- Passes a servo motor's torque to the first wheel of a robot's waist drive.
- Wheel: 78 spur teeth, module 2, 20° pressure angle, hardened. Centre distance 102 mm.
- Datum: the motor's flange. The wheel's teeth lie from 26 to 44 mm in front of it.
- Motor shaft: 24 mm, with an 8 mm key, a shoulder at 3.5 mm and its end at 45 mm. An M8 thread in the end takes a screw and washer.
- The pinion goes in with the motor, through a 58 mm bore.
- 8 N m continuous, 24 N m peak, both ways, up to 3,900 rpm.
- Runs in grease. Backlash must stay small, as the arm has to repeat its positions.
- 40 a year.

The centre distance leaves 102 − 78 = 24 teeth. Their tips measure 52 mm and pass the 58 mm bore.

At peak the teeth carry 24/0.024 = 1,000 N. Over 18 mm of contact that bends them to about 80 MPa. Wear against a hardened wheel matters more, so the blank is turned from 16MnCr5, hobbed and case hardened, and its bore is then ground.

The teeth are 20 mm wide and start 25.5 mm from the flange, so they cover the wheel at both ends. A 40 mm hub runs back to the shaft's shoulder. It is smaller than the 43 mm root circle, which lets the hob run out over it.

The pinion stands 0.5 mm past the shaft's end, so the washer clamps the gear and not the shaft. The bore has 0.02 mm of play for sliding on. Above the keyway 6.2 mm of metal remains to the root. The teeth are cut 0.05 mm thin for backlash.

CAD program (CadQuery, mm):

```python
"""Waist pinion. z = 0 is the teeth's far end, 45.5 mm in front of the motor's flange, and +z runs back to the motor."""

import math
import cadquery as cq

SHAFT, SHAFT_L, KEY = 24, 45, 8  # AC servo motor with holding brake and absolute encoder
SHAFT_SHOULDER, END_GAP, SLIP = 3.5, 0.5, 0.02  # a motor shaft's shoulder; gears overhang their shafts' ends, and slide on
WAIST_MODULE = 2
WAIST_PINION_TEETH = 24
CENTRE_W = 18
BACKLASH = 0.05
LEAD_IN = 0.5


def block(x0, x1, y0, y1, z0, z1):
    return cq.Workplane("XY", origin=(x0, y0, z0)).box(x1 - x0, y1 - y0, z1 - z0, centered=False)


def spur_outline(module, teeth):
    """Involute teeth of 20 degrees, the first on +X."""
    pitch, pressure = module * teeth / 2, math.radians(20)
    base, tip, root = pitch * math.cos(pressure), pitch + module, pitch - 1.25 * module
    involute = lambda r: math.tan(a := math.acos(min(base / r, 1))) - a
    half = lambda r: (math.pi / 2 - BACKLASH / module) / teeth + involute(pitch) - involute(r)
    start = max(base, root)
    middle = (start + tip) / 2
    wheel = cq.Workplane("XY").moveTo(root * math.cos(half(start)), -root * math.sin(half(start)))
    for k in range(teeth):
        at = lambda r, turn: (r * math.cos(2 * math.pi * k / teeth + turn), r * math.sin(2 * math.pi * k / teeth + turn))
        if root < base:
            wheel = wheel.lineTo(*at(base, -half(base)))
        wheel = (
            wheel.threePointArc(at(middle, -half(middle)), at(tip, -half(tip)))
            .threePointArc(at(tip, 0), at(tip, half(tip)))
            .threePointArc(at(middle, half(middle)), at(start, half(start)))
        )
        if root < base:
            wheel = wheel.lineTo(*at(root, half(base)))
        wheel = wheel.threePointArc(at(root, math.pi / teeth), at(root, 2 * math.pi / teeth - half(start)))
    return wheel.close()


def keyway_depth(shaft, key):
    """From the axis to the floor of the hub's keyway, DIN 6885."""
    return shaft / 2 + {3: 1.4, 5: 2.3, 6: 2.8, 8: 3.3}[key]


def keyway(shaft, key, z0, z1):
    return block(0, keyway_depth(shaft, key), -key / 2, key / 2, z0, z1)


def through_bore(d, length):
    """A through bore with a lead-in at both ends."""
    r = d / 2
    return (
        cq.Workplane("XZ")
        .polyline([(0, 0), (r + LEAD_IN, 0), (r, LEAD_IN), (r, length - LEAD_IN), (r + LEAD_IN, length), (0, length)])
        .close()
        .revolve(360, (0, 0, 0), (0, 1, 0))
    )


def spur_gear(module, teeth, bore, width, key=0, hub=0, hub_d=0):
    wheel = spur_outline(module, teeth).extrude(width)
    top = width + hub
    if hub:
        wheel = wheel.union(cq.Workplane("XY").circle(hub_d / 2).extrude(top).faces(">Z").edges().chamfer(1))
    wheel = wheel.cut(through_bore(bore, top))
    if key:
        wheel = wheel.cut(keyway(round(bore), key, 0, top))
    return wheel


result = spur_gear(
    WAIST_MODULE,
    WAIST_PINION_TEETH,
    bore=SHAFT + SLIP,
    width=CENTRE_W + 2,
    key=KEY,
    hub=SHAFT_L + END_GAP - SHAFT_SHOULDER - CENTRE_W - 2,
    hub_d=40,
)
```
